- Closes the bottom of a square satellite body and carries it on its separation ring. Two a year.
- Datum: centre of the outer face; z into the body, x toward the cameras; mm.
- Ring, on the outer face: twelve M8 at radius 124, every 30° from 15°. Four 12 mm switch bodies pass through at (±59.5, ±103).
- Corner rails, 24 square, stand on z 20 at (±158, ±158): one M8 each, and a 3 mm dowel at (±151, ±151).
- Walls: inner faces at ±170; five M5 each, 60 apart, at z 28.
- Battery on z 20: M6 at (127, ±65) and (-145, ±65).
- Outer face: M6 at x 40, 85, 128, y ±160; M5 at x 148, 163, y ±11; at x -172.5, M4 at y ±110, ±150 and 4 mm dowels at y ±122, ±165.
- Edge x 180: M6 at y ±116, ±140, z 10.
- M20 sockets: (115, ±115).
- Load: 160 kg at z 470, 6 g sideways.

The ring bolts decide the section. At 6 g the moment is 160 x 59 x 0.47 = 4.4 kN m, so the worst bolt pulls 2 x 4.4 / (12 x 0.124) = 5.9 kN. I want full thread depth there and little metal elsewhere.

I mill the deck from 40 mm 6061-T6 plate. It is 360 mm square and 20 mm thick. Four pockets, 76 mm square, leave a 5 mm floor and a 20 mm wide cross between them. They end 86 mm from the centre lines. Four ring bolts stand on the diagonals, at (±87.7, ±87.7), where a square pocket corner would cut into their threads. The 12 mm corner radii leave 3.3 mm of wall there, so every ring bolt has the whole 20 mm; they also suit a stout cutter.

The wall screws sit above this thickness, so a lip 12 mm thick and 16 mm high runs along each side. Each lip is 280 mm long and stops 6 mm short of the corner rails. Rail and battery screws come from outside, with their heads sunk flush. The dowel holes for the hinges are reamed to 3.98 mm for a press fit.

The model, in build123d:

```python
"""Base deck."""

import math
from build123d import *

Z_BASE, HEIGHT = 400, 1000
Z_MID = Z_BASE + HEIGHT / 2
BODY, DECK, WALL, RAIL = 360, 20, 10, 24  # square bay of decks, rails and walls
BAY = BODY / 2 - WALL
RAIL_AT, DOWEL_D, DOWEL_INSET = BAY - RAIL / 2, 3, 7
LIP, LIP_HEIGHT, LIP_LENGTH, LIP_SCREWS = 12, 16, 280, (-120, -60, 0, 60, 120)  # the walls are screwed to a lip on each deck
PORT_D = 20
DECK_PORT = 115
DECK_POCKET, DECK_POCKET_AT, DECK_SKIN = 76, 48, 5
DOWEL_TIGHT = 3.98
ROOT_X, ROOT_Y, LINK = -160, 215, 640
ROOT_SWING, FOLD_SWING = 47, 141
PANEL_BACK = 3
CORE = 18
SKIN = 0.5
PANEL_THICK = CORE + 2 * SKIN
PANEL_MID = -PANEL_BACK - PANEL_THICK / 2
LUG_SCREWS = (65, 105)
LUG_DOWELS = (50, 93)
DOWEL_SEAT = 10
HOLD_SCREWS = [(x, y) for x in (148, 163) for y in (-11, 11)]
OUTRIGGER_SCREWS = [(x, 160) for x in (40, 85, 128)]
HANGER_SCREWS = (-140, -116, 116, 140)
RING_BOLTS = 124
RING_SWITCH = 119
RING_SWITCH_ANGLES = (60, 120)
BATTERY_CELL = (23, 76, 105)
BATTERY_ROW = 11
END_PLATE = 15
BATTERY_SCREW_Y = 65
BATTERY_X, ROW_SHIM = -9, 4
END_PLATE_X = (BATTERY_ROW * BATTERY_CELL[0] + ROW_SHIM + END_PLATE) / 2
BATTERY_COVER_SCREW = 76
METRIC = {3: (0.5, 3.4, 5.5, 2.5), 4: (0.7, 4.5, 7, 3), 5: (0.8, 5.5, 8.5, 4), 6: (1, 6.6, 10, 5), 8: (1.25, 9, 13, 6), 10: (1.5, 11, 16, 8), 12: (1.75, 13.5, 18, 10)}
UP, DOWN = (0, 0, 1), (0, 0, -1)
ON_BASE = (Align.CENTER, Align.CENTER, Align.MIN)
FLIP = Rot(180, 0, 0)


def polar(radius, angle):
    return radius * math.cos(math.radians(angle)), radius * math.sin(math.radians(angle))


def circle_of(radius, count, start=0):
    return [polar(radius, start + 360 * k / count) for k in range(count)]


def corners(width, height):
    return [(x * width / 2, y * height / 2) for x in (-1, 1) for y in (-1, 1)]


def at_z(points, z):
    return [(x, y, z) for x, y in points]


def both_sides(points):
    return [(x, side * y) for side in (-1, 1) for x, y in points]


def wing_frames(side):
    root = Pos(0, 0, Z_MID) * (FLIP if side > 0 else Location()) * Pos(ROOT_X, -ROOT_Y) * Rot(0, 0, -90)
    inner = root * Rot(0, 0, ROOT_SWING)
    fold = inner * Pos(LINK, 0)
    return root, inner, fold, fold * Rot(0, 0, FOLD_SWING)


def world(frame, *point):
    return tuple(round(v, 3) for v in (frame * Pos(*point)).position)


def plan(frame, x, y):
    return world(frame, x, y, 0)[:2]


ROOT_LUG_SCREWS = both_sides([plan(wing_frames(1)[0], -x, PANEL_MID) for x in LUG_SCREWS])
ROOT_LUG_DOWELS = both_sides([plan(wing_frames(1)[0], -x, PANEL_MID) for x in LUG_DOWELS])
RAILS = corners(2 * RAIL_AT, 2 * RAIL_AT)
RAIL_DOWELS = corners(2 * (RAIL_AT - DOWEL_INSET), 2 * (RAIL_AT - DOWEL_INSET))
END_PLATE_FEET, BATTERY_COVER_SCREWS = (corners(2 * END_PLATE_X, 2 * y) for y in (BATTERY_SCREW_Y, BATTERY_COVER_SCREW))
BATTERY_SCREWS = [(BATTERY_X + x, y) for x, y in END_PLATE_FEET]
RING_SWITCHES = both_sides([polar(RING_SWITCH, a) for a in RING_SWITCH_ANGLES])


def holes(points, d, depth, way=DOWN):
    with Locations(*[Plane(p, z_dir=way) for p in points]):
        Cylinder(d / 2, depth, align=ON_BASE, mode=Mode.SUBTRACT)


def tapped(points, d, depth, way=DOWN):
    """Blind threads, with the tap drill three pitches deeper."""
    pitch = METRIC[d][0]
    holes(points, d, depth, way)
    holes(points, round(d - pitch, 1), depth + 3 * pitch, way)


def counterbored(points, d, thick, way=DOWN, depth=None):
    holes(points, METRIC[d][1], thick, way)
    holes(points, math.ceil(METRIC[d][2] + 0.5), depth or d + 0.5, way)


def slabs(centres, width, height, z0, z1, radius=0, mode=Mode.ADD):
    with BuildSketch(Plane.XY.offset(z0)) as sketch:
        with Locations(*centres):
            RectangleRounded(width, height, radius) if radius else Rectangle(width, height)
    extrude(sketch.sketch, z1 - z0, mode=mode)


def pockets(centres, width, height, z0, z1, radius=0):
    slabs(centres, width, height, z0, z1, radius, Mode.SUBTRACT)


O = [(0, 0)]


def deck():
    """What both decks have; the outside face is z = 0."""
    slabs(O, BODY, BODY, 0, DECK, WALL)
    slabs(circle_of(BAY - LIP / 2, 2), LIP, LIP_LENGTH, DECK, DECK + LIP_HEIGHT)
    slabs(circle_of(BAY - LIP / 2, 2, 90), LIP_LENGTH, LIP, DECK, DECK + LIP_HEIGHT)
    pockets(corners(2 * DECK_POCKET_AT, 2 * DECK_POCKET_AT), DECK_POCKET, DECK_POCKET, DECK_SKIN, DECK, 12)
    for s in (-1, 1):
        holes([(s * BAY, v, DECK + LIP_HEIGHT / 2) for v in LIP_SCREWS], 5, LIP, (-s, 0, 0))
        holes([(v, s * BAY, DECK + LIP_HEIGHT / 2) for v in LIP_SCREWS], 5, LIP, (0, -s, 0))
    counterbored(at_z(RAILS, 0), 8, DECK, UP)
    holes(at_z(RAIL_DOWELS, DECK), DOWEL_D, 6)
    tapped(at_z(ROOT_LUG_SCREWS, 0), 4, 13, UP)
    holes(at_z(ROOT_LUG_DOWELS, 0), DOWEL_TIGHT, DOWEL_SEAT + 2, UP)
    tapped(at_z(HOLD_SCREWS, 0), 5, 12, UP)


with BuildPart() as part:
    deck()
    holes(at_z(circle_of(RING_BOLTS, 12, 15), DECK), 8, DECK)
    holes(at_z(both_sides([(DECK_PORT, DECK_PORT)]), DECK), PORT_D, DECK)
    holes(at_z(RING_SWITCHES, DECK), 14, DECK)
    counterbored(at_z(BATTERY_SCREWS, 0), 6, DECK, UP)
    tapped(at_z(both_sides(OUTRIGGER_SCREWS), 0), 6, 12, UP)
    tapped([(BODY / 2, y, DECK / 2) for y in HANGER_SCREWS], 6, 14, (-1, 0, 0))

result = part.part
```
